This is the roof and back wall of a robot's welded aluminium box boom. From the elbow axis, the box runs from 70 mm behind to 1,050 mm ahead; it is 220 mm wide up to 255 mm, narrows to 150 mm at 460 mm, and its roof is 98 mm above the axis over the wide part and 55 mm over the narrow one, with the underside 75 mm below. Three 110 × 74 mm boards go in from above under a lid with a stop button, a 3.2 kg camera mast stands at 560 mm on four M5 screws 120 × 80 mm apart, a socket strip sits on the slope between, both on O-rings, a 16 mm key switch faces back, and the narrow box, with a 90 mm hole in its floor, bends with up to 660 N m; it works in rain, 30 a year.

I fold roof and back wall from one sheet, which saves a weld across the housing's rear edge. Four bends do it: two of 45° at the back and two of 12° on the slope.

Bending hardly loads the skin. A 150 × 130 mm box in 3.42 mm sheet has a section modulus near 80,000 mm³, or 70,000 at the roof over the floor's hole, so 660 N m gives about 9 MPa. The gauge serves welding, dents and the nuts pressed into it. In 5083 it keeps useful strength beside welds, and the 8 mm inner radius is 2.3 thicknesses, which the alloy folds without cracking.

The lid opening is 238 × 180 mm, so that boards and hands pass. Lid, mast and socket strip screw into clinch nuts, since the sheet is too thin for threads that are used again. A 22 mm port under mast and strip passes their leads inside the O-ring. The back wall has a 16.2 mm hole for a key switch.

CAD program (build123d, mm):

```python
"""Boom top."""

import math
from build123d import *

T34 = 3.42
CLINCH = {4: (5.4, 7.9, 2), 5: (6.4, 8.7, 2), 6: (8.7, 11, 4)}  # self-clinching nuts: hole, body, height


def grid(us, vs):
    return [(u, v) for u in us for v in vs]


def both(*sizes):
    return [side * size for size in sizes for side in (1, -1)]


BOOM_END = 1050
BOOM_Y, BOOM_TOP, BOOM_LOW, BOOM_BEND = 75, 55, -75, 8
HOUSING_Y, HOUSING_TOP, HOUSING_BACK, KINK, NECK = 110, 98, -70, 255, 460
BOOM_ROOF = [(HOUSING_BACK, BOOM_LOW + T34), (HOUSING_BACK, 62), (-34, HOUSING_TOP), (KINK, HOUSING_TOP), (NECK, BOOM_TOP), (BOOM_END, BOOM_TOP)]
BOOM_PLAN = [(HOUSING_BACK, HOUSING_Y), (KINK, HOUSING_Y), (NECK, BOOM_Y), (BOOM_END, BOOM_Y)]
LID_OPENING = (-8, 230, 90)
LID_SCREWS = grid([-17, 68, 154, 239], both(99)) + grid([-17, 239], [0])
KEY_SWITCH = (0, 42)
ROOF_PORT = 22
PAN_TILT_X = 560
PAN_TILT_SCREWS = grid(both(60), both(40))
ROOF = Pos(KINK, 0, HOUSING_TOP) * Rot(0, math.degrees(math.atan2(HOUSING_TOP - BOOM_TOP, NECK - KINK)), 0) * Pos(140, 0, 0)
SOCKET_ROW_SCREWS = grid([0], both(62))
CUT, KEEP = Mode.SUBTRACT, Mode.INTERSECT
X, Y, Z = Vector(1, 0, 0), Vector(0, 1, 0), Vector(0, 0, 1)
WAY = {"x": X, "y": Y, "z": Z}


def across(axis, at):
    """The sketch plane across an axis: x has (y, z), y has (x, z), z has (x, y)."""
    return {"x": Plane.YZ.offset(at), "y": Plane.XZ.offset(-at), "z": Plane.XY.offset(at)}[axis]


def outline(points, plane=Plane.XY):
    """A closed sketch through corners (u, v); a third number rounds the corner, or chamfers it if negative."""
    corners = []
    for before, here, after in zip(points[-1:] + points[:-1], points, points[1:] + points[:1]):
        corner, size = Vector(here[:2]), here[2] if len(here) > 2 else 0
        back, on = (Vector(before[:2]) - corner).normalized(), (Vector(after[:2]) - corner).normalized()
        half = math.radians(back.get_angle(on)) / 2
        setback = size / math.tan(half) if size > 0 else -size
        crown = corner + (back + on).normalized() * (size / math.sin(half) - size) if size > 0 else None
        corners.append((corner + back * setback, crown, corner + on * setback))
    with BuildSketch(plane, mode=Mode.PRIVATE) as sketch:
        with BuildLine():
            for (start, crown, end), following in zip(corners, corners[1:] + corners[:1]):
                if crown is not None:
                    ThreePointArc(start, crown, end)
                elif (end - start).length > 1e-6:
                    Line(start, end)
                if (following[0] - end).length > 1e-6:
                    Line(end, following[0])
        make_face()
    return sketch.sketch


def mirrored(half, about="v"):
    """A whole outline from its half, mirrored about the sketch's u or v axis."""
    su, sv = (-1, 1) if about == "v" else (1, -1)
    return list(half) + [(su * p[0], sv * p[1], *p[2:]) for p in reversed(half)]


def rectangle(u0, u1, v0, v1, r=0):
    return [(u0, v0, r), (u1, v0, r), (u1, v1, r), (u0, v1, r)]


def sheet_faces(path, t, r):
    """Both faces of a bent sheet that lies to the right of a path, with inside radius r."""
    ways = [(Vector(b) - Vector(a)).normalized() for a, b in zip(path, path[1:])]
    near, far = [], []
    for point, a, b in zip(path, ways[:1] + ways, ways + ways[-1:]):
        turn = a.cross(b).Z
        shift = Vector(a.Y + b.Y, -a.X - b.X) * (t / (1 + a.dot(b)))
        radii = (0, 0) if abs(turn) < 1e-9 else (r, r + t) if turn > 0 else (r + t, r)
        near.append((*point, radii[0]))
        far.append((point[0] + shift.X, point[1] + shift.Y, radii[1]))
    return near, far


def bent(path, t, r):
    near, far = sheet_faces(path, t, r)
    return near + far[::-1]


def pad(axis, points, start, end, mode=Mode.ADD, on=Location()):
    """Extrudes an outline along an axis of the frame 'on'."""
    plane = Plane(on * across(axis, min(start, end)).location)
    extrude(outline(points, plane), abs(end - start), dir=heading(on, WAY[axis]), mode=mode)


def rounds(axis, centres, d, start, end, mode=Mode.ADD, on=Location()):
    with BuildSketch(Plane(on * across(axis, min(start, end)).location), mode=Mode.PRIVATE) as sketch:
        with Locations(*centres):
            Circle(d / 2)
    extrude(sketch.sketch, abs(end - start), dir=heading(on, WAY[axis]), mode=mode)


def holes(axis, centres, d, start, end, on=Location()):
    rounds(axis, centres, d, start, end, CUT, on)


def heading(frame, way):
    return (frame * Pos(way)).position - frame.position


def moved(points, by):
    return [(u + by[0], v + by[1]) for u, v in points]


CENTRE = [(0, 0)]


def lid_plan(sizes):
    return rectangle(sizes[0], sizes[1], *both(sizes[2]), 8)


with BuildPart() as top:
    pad("y", bent(BOOM_ROOF, T34, BOOM_BEND), *both(HOUSING_Y))
    pad("z", mirrored(BOOM_PLAN, "u"), BOOM_LOW, HOUSING_TOP, KEEP)
    pad("z", lid_plan(LID_OPENING), HOUSING_TOP - T34, HOUSING_TOP, CUT)
    holes("z", LID_SCREWS, CLINCH[4][0], HOUSING_TOP - T34, HOUSING_TOP)
    holes("z", moved(PAN_TILT_SCREWS, (PAN_TILT_X, 0)), CLINCH[5][0], BOOM_TOP - T34, BOOM_TOP)
    holes("z", [(PAN_TILT_X, 0)], ROOF_PORT, BOOM_TOP - T34, BOOM_TOP)
    holes("z", SOCKET_ROW_SCREWS, CLINCH[4][0], -T34 - 1, 1, ROOF)
    holes("z", CENTRE, ROOF_PORT, -T34 - 1, 1, ROOF)
    holes("x", [KEY_SWITCH], 16.2, HOUSING_BACK, HOUSING_BACK + T34)

result = top.part
```
